An 8 mm vacuum hose runs over the top of a robot's elbow to the tool and must be strapped down there, so that wrist motion does not drag it along the arm. The elbow has a flat milled top with two M4 threads 82 mm apart; from the midpoint between them the flat reaches 22 mm forward, 9 mm back and 56 mm to each side, and the hose's centreline crosses 13 mm behind and 31 mm above. A snagged hose may pull with 50 N in any direction, coolant splashes the place, and 3,000 are needed a year.

A bent angle is the simplest thing that lifts a strap off a flat face. Sheet of 2 mm 5052 aluminium bends to a 2 mm inner radius and stands coolant without paint.

The upright is 56 mm wide and 25 high, so the hose rests just above its top edge. Two 6 mm eyes, 20 mm apart and 17 mm up, take the strap. The foot is 98 mm wide and reaches the screws at ±41 mm. Its wings begin 0.5 mm past the bend, so only the 56 mm upright is folded. The bend overhangs the flat's rear edge by 2 mm; the foot bears on the flat from 7 mm behind the screws forward.

A 50 N pull at the hose bends the upright with 50 x 31 = 1,550 N mm. Its section modulus is 56 x 2² / 6 = 37 mm³, so the stress is 42 MPa, well below the roughly 190 MPa at which this sheet yields.

The part in OpenSCAD (millimetres):

```openscad
/*
Hose bracket.

X is forward and Z up from the flat; the origin is 11 mm behind the midpoint between the screws.
BRACKET_X and BRACKET_SCREWS count x from the elbow's axis, 61 mm behind that midpoint.
*/

$fn = 96;

CLEAR_4 = 4.5;
BRACKET_SCREWS = [[61, -41], [61, 41]];
BRACKET_X = [50, 77];
BRACKET_HALF = 49;
BRACKET_TAB = [28, 25];
BRACKET_SHEET = 2;
BRACKET_EYES = [-10, 10];
BRACKET_EYE_Z = 17;
BRACKET_EYE_D = 6;
BRACKET_WING = 4.5;

foot = BRACKET_X[1] - BRACKET_X[0];
half = BRACKET_TAB[0];
height = BRACKET_TAB[1];
eps = 1;

function arc(centre, r, a0, a1, steps = $fn / 4) =
    [for (i = [0:steps])
        let (a = a0 + (a1 - a0) * i / steps)
        centre + r * [cos(a), sin(a)]];

// Sheet bent square, with the outside of its upright at x = 0 and an inner radius of one thickness.
module angle_section(foot, height, t) {
    bend = [2 * t, 2 * t];
    polygon(concat(
        [[foot, 0], [foot, t]],
        arc(bend, t, 270, 180),
        [[t, height], [0, height]],
        arc(bend, 2 * t, 180, 270)
    ));
}

difference() {
    union() {
        rotate([90, 0, 0])
            linear_extrude(height = 2 * half, center = true)
                angle_section(foot, height, BRACKET_SHEET);
        translate([BRACKET_WING, -BRACKET_HALF, 0])
            cube([foot - BRACKET_WING, 2 * BRACKET_HALF, BRACKET_SHEET]);
    }
    for (p = BRACKET_SCREWS)
        translate([p[0] - BRACKET_X[0], p[1], -eps])
            cylinder(d = CLEAR_4, h = BRACKET_SHEET + 2 * eps);
    for (y = BRACKET_EYES)
        translate([-eps, y, BRACKET_EYE_Z])
            rotate([0, 90, 0])
                cylinder(d = BRACKET_EYE_D, h = BRACKET_SHEET + 2 * eps);
}
```
